A round pressure gauge sits in a thin instrument panel and has to be held from behind. Distances are from the gauge's axis and from the panel's rear face.

- The panel hole is 105 mm across, the gauge case 104 mm, and the bezel in front 118 mm.
- The back of the case is flat and lies 30.8 mm behind the panel once the bezel's foam ring is squeezed from 3 to 2 mm. The foam must end at that squeeze, however hard the screws are tightened.
- The case has two M4 holes, 9 mm deep, 41 mm to the left and right of the axis.
- A hose port, 16 mm across, leaves the back 32 mm below the axis.
- The gauge weighs about 0.5 kg. 150 a year.

The foam's squeeze should come from the part's length, not from the fitter's wrist. So I use a U-shaped strap: its web lies on the back of the case and its two legs reach forward exactly 30.8 mm to the panel. When the web meets the case, the foam is at 2 mm and more torque changes nothing. The foam's spring then keeps the legs pressed on the panel.

The strap is 118 mm across the legs. They stand 5.5 mm clear of the case and land on solid panel, 5 mm outside the hole.

It is 30 mm wide, which leaves 9 mm to the hose port. Half a kilogram asks little of it, so 1.5 mm 304 is ample, laser-cut with two bends and tumbled to take off the burrs. The screw holes are 4.5 mm at 82 mm pitch.

The part in FreeCAD (millimetres):

```python
"""Gauge stirrup.

The z axis is the gauge's axis and points away from the panel; z = 0 is the back of the case,
so the panel's rear face is at z = -30.8. The screw holes lie along x.
"""

import FreeCAD as App
import Part
from FreeCAD import Vector

T = 1.2
T_RACK = 1.5
BEND_R = 1.5
CLEAR = {3: 3.2, 4: 4.5, 6: 6.6, 10: 12, 14: 14.3, 22: 22.3, 40: 40.5}  # clearance holes by thread
GAUGE_D = 118
CASE_DEPTH = 32
GAUGE_PITCH = 82


def rounded_block(width, length, bottom, top, radius):
    """Block centred on the z axis, with its two top edges along y rounded."""
    block = Part.makeBox(width, length, top - bottom, Vector(-width / 2, -length / 2, bottom))
    edges = [e for e in block.Edges
             if abs(e.CenterOfMass.z - top) < 1e-4 and abs(abs(e.CenterOfMass.x) - width / 2) < 1e-4]
    return block.makeFillet(radius, edges)


span = GAUGE_D
pitch = GAUGE_PITCH

outer = rounded_block(span, 30, T - CASE_DEPTH, T_RACK, BEND_R + T_RACK)
inner = rounded_block(span - 2 * T_RACK, 32, T - CASE_DEPTH - 1, 0, BEND_R)
part = outer.cut(inner)

for x in (-pitch / 2, pitch / 2):
    part = part.cut(Part.makeCylinder(CLEAR[4] / 2, T_RACK + 2, Vector(x, 0, -1)))

result = part
Part.show(result)
```
